Needed: the body that holds a strain wave reducer under a robot's shoulder, inside a tubular column.

Heights are from the upper face of the reducer's outer gear ring.
- Gear ring: 60 mm outside, 6.5 mm thick, twelve M3 screws from below on a 54 mm circle, sealed by a 46 x 1.2 O-ring.
- The flexing cup is 43 mm across and rises 21.4 mm. Above it turns a shaft with a 30 mm neck.
- The support above has its face at 94.4 mm, a 70 mm locating bore 2 mm deep, and four M4 screws on a 62 mm circle.
- A 4 mm hose and two thinner leads enter from one side above the gear, midway between two of the M4 screws, and coil loosely round the neck, at about 21 mm radius. A rubber edging 1 mm thick lines their way in.
- Hose and leads come from below and climb outside the body to their way in, so at least 5 mm must stay free within the column's 82 mm bore.
- Grease must not reach the hose. Peak torque is 22 N m.
- 150 a year.

Two rooms in one tube answer this brief: a grease cup below and a dry coil space above. The part is turned from 6061-T6, so the gear and the upper joint share one axis.

The outside is 70 mm, which leaves 6 mm for hose and leads in the column. The lower room is 46 mm across, 1.5 mm clear of the flexing cup all round. A bulkhead 5 mm thick closes it, with 0.4 mm round the shaft's neck to catch thrown grease.

Above, a 54 mm bore gives the coil 12 mm between neck and wall. A round-ended slot, 24 mm wide and 30 mm high, lets hose and leads in just above the bulkhead. The 8 mm wall holds the M4 threads; peak torque loads them with 22 / 0.031 = 710 N in all. A 3 mm skirt centres the gear ring, and a 1 mm recess takes the O-ring.

The model, in OpenSCAD:

```openscad
// Reducer housing. z = 0 is the circular spline's seat. A close bulkhead catches thrown grease; above it hose and cable come in by the slot and coil round the shaft.

$fn = 96;
eps = 0.01;

EDGE = 0.4;  // lead-in on every turned edge; the slot's edges are left as milled, for the edging
PILOT_PLAY = 0.05;  // comes off each spigot
POINT = 140;  // drill point
M3 = [3, 0.5, 2.5];  // thread, pitch, core hole
M4 = [4, 0.7, 3.3];
CHANNEL_AT = 180;
TOP_RING_DEPTH = 40;
REDUCER_D = 70;
REDUCER_ID = 54;
REDUCER_SCREW_R = 31;
FLEX_Z = -113;
FLEX_L = 21.4;
FLEX_D = 43;
SPLINE_D = 60;
SPLINE_SCREW_R = 27;
SPLINE_Z = FLEX_Z - FLEX_L;
O_RING = [46, 1.2];
O_RING_SEAT = 1;
SHAFT_NECK = 30;
HOUSING_SLOT_Z = [-105, -75];
HOUSING_SLOT_W = 24;

O_RING_D = O_RING[0] + 2 * O_RING[1];

top = -TOP_RING_DEPTH - SPLINE_Z;
bulkhead = FLEX_L + 2;
outside = REDUCER_D - PILOT_PLAY;
cup = FLEX_D + 3;
gap = SHAFT_NECK + 0.8;


module circle_of(r, count, first = 0) {
    for (k = [0 : count - 1])
        rotate([0, 0, first + k * 360 / count])
            translate([r, 0, 0])
                children();
}

// Blind thread down from z = 0, with two pitches of core hole under it, that ends in the drill's point.
module tapped(thread, depth) {
    size = thread[0];
    core = thread[2];
    core_depth = depth + 2 * thread[1];
    rotate_extrude()
        polygon([
            [0, eps],
            [size / 2, eps],
            [size / 2, -depth],
            [core / 2, -depth],
            [core / 2, -core_depth],
            [0, -core_depth - core / 2 / tan(POINT / 2)]
        ]);
}

// Half section of a round piece from [diameter, z] corners, anticlockwise; its outside corners get a lead-in.
module section(corners, edge = EDGE) {
    points = [for (c = corners) [c[0] / 2, c[1]]];
    n = len(points);
    polygon([
        for (i = [0 : n - 1])
            let (
                here = points[i],
                a = points[(i + n - 1) % n] - here,
                b = points[(i + 1) % n] - here
            )
            each cross(a, b) < 0
                ? [here + a / norm(a) * edge, here + b / norm(b) * edge]
                : [here]
    ]);
}

// A round-ended slot from z[0] to z[1] through a round wall.
module upright_slot(angle, length, z, width) {
    rotate([0, 0, angle])
        hull()
            for (end = [z[0] + width / 2, z[1] - width / 2])
                translate([0, 0, end])
                    rotate([0, 90, 0])
                        cylinder(d = width, h = length);
}


difference() {
    rotate_extrude($fn = 192)
        section([
            [SPLINE_D, -3], [outside, -3], [outside, top], [REDUCER_ID, top],
            [REDUCER_ID, bulkhead + 5], [gap, bulkhead + 5], [gap, bulkhead],
            [cup, bulkhead], [cup, O_RING_SEAT], [O_RING_D, O_RING_SEAT],
            [O_RING_D, 0], [SPLINE_D, 0]
        ]);

    upright_slot(CHANNEL_AT, REDUCER_D, [for (z = HOUSING_SLOT_Z) z - SPLINE_Z], HOUSING_SLOT_W);

    translate([0, 0, top])
        circle_of(REDUCER_SCREW_R, 4, CHANNEL_AT + 45)
            tapped(M4, 10);

    circle_of(SPLINE_SCREW_R, 12)
        rotate([180, 0, 0])
            tapped(M3, 9.5);
}
```
